We need the room-side half of a door viewer's clamp. It passes a 14.3 mm hole in doors 34.9 to 54.0 mm thick and pulls against the inner face.

From the door's outer face, the outside half has a 13.9 mm collar ending at 4.5 mm, full M12 x 0.75 male thread from 6 to 32.5 mm, and a 10.6 mm tail to 34.9 mm.

On the room face a 22.5 mm disc covers the opening and turns on a rivet 9.1 mm off the axis. The rivet's 2.5 mm shoulder stands on that face. Its 2 mm tail goes through and spreads to 2.7 mm in the last 0.3 mm, and nothing may touch the door. It can be pulled with 260 N.

The fitter has a coin or a flat blade and may apply 2 N m. Up to 3 mm may stand on the door. A 0.1 mm label goes round the tube. 100,000 a year.

The part is turned and tapped from C360 brass bar, then nickel plated and brushed. The tube is 13.9 mm outside and 30.2 mm long, so on the thinnest door it ends 0.2 mm short of the collar. Its first 14 mm are threaded. On the thickest door that leaves eleven turns engaged. Beyond the thread the bore opens to 12.5 mm, with a 0.7 mm wall.

The flange is 22.5 mm across, to match the disc, and 2.2 mm thick. The pivot hole lies midway between tube and rim, and its 2.7 mm seat behind keeps about 0.8 mm of metal on either side.

Two slots for the coin, 2.2 mm wide, lie square to the pivot, so they don't weaken it. One plunge of an 80 mm saw cuts both, 0.5 mm deep at the rim and 1.6 mm at the bore. The mouth flares to 15.3 mm, which just clears the rivet's shoulder.

CAD program (CadQuery, mm):

```python
"""Sleeve."""

from math import radians, sqrt, tan
import cadquery as cq

BODY_D = 13.9  # collar and sleeve, for the standard 9/16 inch door hole
GRIP = 34.7  # between the flanges when screwed home, for doors from 1-3/8 to 2-1/8 inch
FINE_EDGE = 0.1
THREAD_D = 12
COLLAR_END = 4.5
DRILL_POINT = 118
FLANGE_D, FLANGE_T = 22.5, 2.2
NUT_L = 14  # threaded length
CLEAR_D = 12.5
MOUTH_D, MOUTH_DEPTH = 15.3, 0.7
SLOT_W, SLOT_DEPTH, SLOT_R = 2.2, 0.5, 40  # coin slots, square to the pivot: the floor is dished from this depth at the rim to 1.6 at the bore
PIVOT_R = (BODY_D + FLANGE_D) / 4
PIVOT_HOLE = 2.05
PIVOT_SINK, SINK_DEPTH = 2.7, 0.3  # seat of the rivet's tail, midway between tube and rim


def sag(radius, d):
    """Height of a sphere's cap that is d across."""
    return radius - sqrt(radius**2 - d**2 / 4)


def point(angle, d0, d1):
    """Length of a drill's point between two diameters."""
    return (d0 - d1) / 2 / tan(radians(angle / 2))


FACE_Z = GRIP + FLANGE_T

body = (
    cq.Workplane("XZ")
    .polyline([
        (THREAD_D / 2 + FINE_EDGE, COLLAR_END),
        (BODY_D / 2 - FINE_EDGE, COLLAR_END),
        (BODY_D / 2, COLLAR_END + FINE_EDGE),
        (BODY_D / 2, GRIP),
        (FLANGE_D / 2 - FINE_EDGE, GRIP),
        (FLANGE_D / 2, GRIP + FINE_EDGE),
        (FLANGE_D / 2, FACE_Z - FINE_EDGE),
        (FLANGE_D / 2 - FINE_EDGE, FACE_Z),
        (MOUTH_D / 2, FACE_Z),
        (CLEAR_D / 2, FACE_Z - MOUTH_DEPTH),
        (CLEAR_D / 2, COLLAR_END + NUT_L),
        (THREAD_D / 2, COLLAR_END + NUT_L),
        (THREAD_D / 2, COLLAR_END + FINE_EDGE),
    ])
    .close()
    .revolve(360, (0, 0), (0, 1))
)

slots = (
    cq.Workplane("YZ")
    .center(0, FACE_Z - SLOT_DEPTH - sag(SLOT_R, FLANGE_D) + SLOT_R)
    .circle(SLOT_R)
    .extrude(SLOT_W / 2, both=True)
)

pivot = (
    cq.Workplane("XZ", origin=(PIVOT_R, 0, GRIP))
    .polyline([
        (0, 0),
        (PIVOT_SINK / 2, 0),
        (PIVOT_SINK / 2, SINK_DEPTH),
        (PIVOT_HOLE / 2, SINK_DEPTH + point(DRILL_POINT, PIVOT_SINK, PIVOT_HOLE)),
        (PIVOT_HOLE / 2, FLANGE_T),
        (0, FLANGE_T),
    ])
    .close()
    .revolve(360, (0, 0), (0, 1))
)

result = body.cut(slots).cut(pivot)
```
